The landing legs of a spraying drone are tied together by level braces. Where a brace meets a leg, two half-shells close round both tubes. Design one half; its mirror image closes the joint from behind.

Datum: the point where the tubes' axes cross. Both axes lie in the parting plane.

- Leg: 25 mm tube running through the datum, with a cross hole for M4 there.
- Brace: 16 mm tube at 72 degrees to the upper part of the leg. It ends 18 mm short of the datum and has a cross hole for M4 at 42 mm.
- A hard landing pulls or pushes the brace with about 220 N.
- The halves must grip even when the tubes are slightly undersize.
- Mud, stones, fertiliser and daily hosing.
- 2,000 of this half a year.

Two tubes at an odd angle call for a shape that is dear to mill and easy to mould. Glass-filled nylon does not corrode and takes knocks from stones. Splitting the joint through both axes lets a plain two-part tool form it without slides.

The half-sleeves have a 3.2 mm wall. They cover 66 mm of the leg and reach 60 mm along the brace, so the tubes are held in line and not only by their screws. A thicker band stiffens the brace's mouth, and a 2.8 mm web fills the corners between the sleeves.

Each half stops 0.25 mm short of the parting plane. The 0.5 mm gap lets the screws pull the shells onto the tubes.

Flat-topped bosses seat the two M4 screws, which pass through the tubes and stop them sliding. Of the 220 N, each half takes 110 N on about 4 x 4.2 mm of boss, or 6.5 MPa.

CAD program (OpenSCAD, mm):

```openscad
// Brace clamp.

$fn = 96;

eps = 0.01;
FORE = [1, 0];
CLEAR = 4.5; // M4
FRAME_Z = 593;
RAIL_H = 60;
RAIL_FOOT = FRAME_Z - RAIL_H / 2;
LEG_D = 25;
BRACKET_FLOOR = 8;
LEG_TOP = [218, 179, RAIL_FOOT - BRACKET_FLOOR];
LEG_KNEE = [377, 260, LEG_D / 2];
LEG_WAY = (LEG_KNEE - LEG_TOP) / norm(LEG_KNEE - LEG_TOP);
BRACE_Z = 170;
BRACE_D = 16;
BRACE_BOLT = 42;
BRACE_END = LEG_TOP + LEG_WAY * ((BRACE_Z - LEG_TOP[2]) / LEG_WAY[2]);
TEE_WALL = 3.2;
SPLIT = 0.25;

// Where a brace meets its leg: x along the brace, away from the leg, z across both tubes.
inward = -[BRACE_END[0], BRACE_END[1], 0];
leg_x = LEG_WAY * inward / norm(inward);
TEE_LEG = [leg_x, -sqrt(1 - leg_x * leg_x)];
TEE_SEATS = [LEG_D / 2 + TEE_WALL + 1, BRACE_D / 2 + TEE_WALL + 1];

// Turns the z axis to a direction in the XY plane.
module along(way) {
    rotate([0, 90, atan2(way[1], way[0])]) children();
}

// A moulded sleeve round a tube through the origin, with bevelled ends.
module sleeve_on(way, d, start, end) {
    r = d / 2 + TEE_WALL;
    along(way)
        rotate_extrude()
            polygon([
                [0, start],
                [r - 1, start + r / 30],
                [r, start + 1.5],
                [r, end - 1.5],
                [r - 1, end - r / 110],
                [0, end]
            ]);
}

module tee_room() {
    along(TEE_LEG) translate([0, 0, -40]) cylinder(d = LEG_D, h = 80);
    along(FORE) cylinder(d = BRACE_D, h = 70);
}

module gusset() {
    linear_extrude(SPLIT + 2.8)
        polygon([
            TEE_LEG * 25 + [14, 0],
            [44, 0],
            TEE_LEG * -31 + [12, 0]
        ]);
}

module brace_clamp() {
    difference() {
        union() {
            sleeve_on(TEE_LEG, LEG_D, -36, 30);
            sleeve_on(FORE, BRACE_D, 0, 58);
            sleeve_on(FORE, BRACE_D + 4, 49, 60);
            gusset();
            for (i = [0, 1])
                translate([i * BRACE_BOLT, 0, 0])
                    cylinder(d1 = 12, d2 = 10, h = TEE_SEATS[i]);
        }
        // everything below the split
        translate([-100, -100, SPLIT - 100]) cube([200, 200, 100]);
        tee_room();
        for (x = [0, BRACE_BOLT])
            translate([x, 0, -eps]) cylinder(d = CLEAR, h = 20 + eps);
    }
}

brace_clamp();
```
